Design the rail that carries one side of a mower's engine bed and lets it be bolted at three heights, 15 mm apart. The bed is a steel channel with engine, generator and cutter on it, about 25 kg. Measured from the cutter's axis and the deck's top, its two M10 threads on this side lie 22 mm ahead and 210 mm behind, and 35 mm up at the lowest setting. The bed's side is 112 mm from the centreline and needs 0.5 mm of play to slide. The rail stands on a 4 mm deck beside a large opening that weakens it, and can run forward to a cross rib, 36 mm high, 138 mm ahead of the axis. A struck blade shakes the bed sideways with 1.5 kN at the cutter's axis until the engine is stopped. Wet clippings collect here. 800 a year.

I use one upright plate, laser-cut from 4 mm S235 and welded to the deck and the cross rib. It is 404 mm long and 36 mm high, so it also stiffens the deck along the opening.

At each bolt an ear rises to 80 mm, with 11 mm holes at 35, 50 and 65 mm. The 15 mm step leaves 4 mm of steel between holes, which I accept because the bolts hold by clamping. The ears are 30 mm wide at the top and widen downward at 60 degrees; 8 mm radii ease the corners.

The front bolts stand almost beside the cutter and take 210/232 of the pull, or 680 N each. At the top hole that bends the plate at the deck with 680 × 65 mm. Counting only the 81 mm of length below the ear, the section is 216 mm³ and the stress 205 MPa. That is under the steel's 235, but only for a short run. The plate is still thin enough for the bolts to draw it in over the 0.5 mm of play. Paint is kept off the clamped faces.

The part in FreeCAD (millimetres):

```python
"""Bed rail. Stiffens the deck along its opening and on to the cross rib; each ear has a hole for each cutting height.

x runs forward from a point 500 mm behind the cutter's axis, y up from the deck's top, z through the plate.
"""

import math
import FreeCAD as App
import Part
from FreeCAD import Vector

REAR_AXLE = 164
WHEELBASE = 410
DECK_T = 4
RIB_T = 3
RIB_H = 36
GUSSET_PITCH = 131
BED_Y = (234, 625)
BED_H = 16
HEIGHT_STEP, HEIGHT_STEPS = 15, 3  # cuts of 60, 75 and 90
BED_BOLT_Y = (290, 522)
BED_BOLT_RISE = 19
BED_EAR = 30
BED_EAR_SLOPE = 60
FRONT_AXLE = REAR_AXLE + WHEELBASE
FRONT_RIB_Y = FRONT_AXLE + (GUSSET_PITCH - RIB_T) / 2
CLEAR = {3: 3.4, 4: 4.5, 5: 5.5, 6: 6.6, 8: 9, 10: 11, 12: 12.5}


def boss(d, z0, z1, *places):
    """Cylinders from z0 to z1, square to a plane."""
    return [Part.makeCylinder(d / 2, z1 - z0, Vector(u, v, z0)) for u, v in places]


def polygon(points):
    corners = [Vector(x, y, 0) for x, y in points]
    return Part.Face(Part.makePolygon(corners + corners[:1]))


heights = [BED_H + BED_BOLT_RISE + k * HEIGHT_STEP for k in range(HEIGHT_STEPS)]
top = heights[-1] + BED_EAR / 2
flank = (top - RIB_H) / math.tan(math.radians(BED_EAR_SLOPE))
ears = [(y + u, h) for y in BED_BOLT_Y for u, h in ((-BED_EAR / 2 - flank, RIB_H), (-BED_EAR / 2, top), (BED_EAR / 2, top), (BED_EAR / 2 + flank, RIB_H))]

rail = polygon([(BED_Y[0], 0), (BED_Y[0], RIB_H), *ears, (FRONT_RIB_Y, RIB_H), (FRONT_RIB_Y, 0)]).extrude(Vector(0, 0, DECK_T))
uprights = [edge for edge in rail.Edges if abs(edge.CenterOfMass.z - DECK_T / 2) < 0.01]
rail = rail.makeFillet(8, [edge for edge in uprights if BED_Y[0] + 1 < edge.CenterOfMass.x < FRONT_RIB_Y - 1])
rail = rail.cut(boss(CLEAR[10], 0, DECK_T, *[(y, h) for y in BED_BOLT_Y for h in heights]))

result = rail
Part.show(result)
```
